A machine frame on an uneven floor is levelled at eight points. This part sets the height at one of them and passes the load down.

Heights are from the floor.
- The frame's foot plate lies from 50 to 75 mm, is tapped M30 x 2, and must be adjustable 10 mm down and at least as far up.
- A 15 mm thick lock nut sits under the foot plate.
- The floor plate offers a round seat, 25 mm across, at 17 mm height, with an M12 thread in its centre.
- An M12 x 90 cap screw, head 18 mm across and 12 high, must tie part and floor plate together at every setting. About 13 mm of its thread should engage.
- The part is turned from above with a 19 mm hexagon key; the beam stands beside it.
- Load: 20 kN down, 16 kN up.
- Required: 640 a year.

Since the tie must hold at any height, the screw runs through the part itself and never through the adjusting thread. So this is a hollow jack screw, M30 x 2 and 113 mm long, turned from C45 bar.

A 13 mm bore passes the M12 screw. Its head sits 36 mm down in a 19.5 mm counterbore, at 94 mm above the floor, so a 90 mm screw reaches down to 4 mm and engages 13 mm of thread. The 19 mm hexagon is broached 14 mm deep into the mouth of that counterbore. The broach cuts only the corners, and the screw's head lies well below the key.

The tip is 24 mm across and 8 long, turned below the thread to enter its seat. It is the weakest section under the foot: 20,000 / 320 mm² = 63 MPa. Above the foot plate 55 mm of stud remain, which gives ample lift.

The part in CadQuery (millimetres):

```python
"""Levelling stud. A hollow jack screw, turned by its hexagon socket; a screw through it ties it to the floor plate.
z runs up from the lower end of the tip, which stands 17 mm above the floor."""

import math

import cadquery as cq

EDGE_BREAK = 0.5
STUD_D = 30
STUD_L = 113
STUD_LEAD = 1.5
STUD_TIP = 24
STUD_TIP_L = 8
STUD_BORE, STUD_HEX, STUD_HEX_BORE, STUD_HEX_L, STUD_SINK = 13, 19, 19.5, 14, 36

r, tip, lead = STUD_D / 2, STUD_TIP / 2, STUD_LEAD
stud = (
    cq.Workplane("XZ")
    .polyline([(0, 0), (tip - EDGE_BREAK, 0), (tip, EDGE_BREAK), (tip, STUD_TIP_L), (r - lead, STUD_TIP_L), (r, STUD_TIP_L + lead),
               (r, STUD_L - lead), (r - lead, STUD_L), (0, STUD_L)])
    .close()
    .revolve(360, (0, 0, 0), (0, 1, 0))
    .faces(">Z").workplane()
    .cboreHole(STUD_BORE, STUD_HEX_BORE, STUD_SINK)
)
socket = (
    cq.Workplane("XY", origin=(0, 0, STUD_L))
    .polygon(6, STUD_HEX / math.cos(math.pi / 6))
    .extrude(-STUD_HEX_L)
)

result = stud.cut(socket)
```
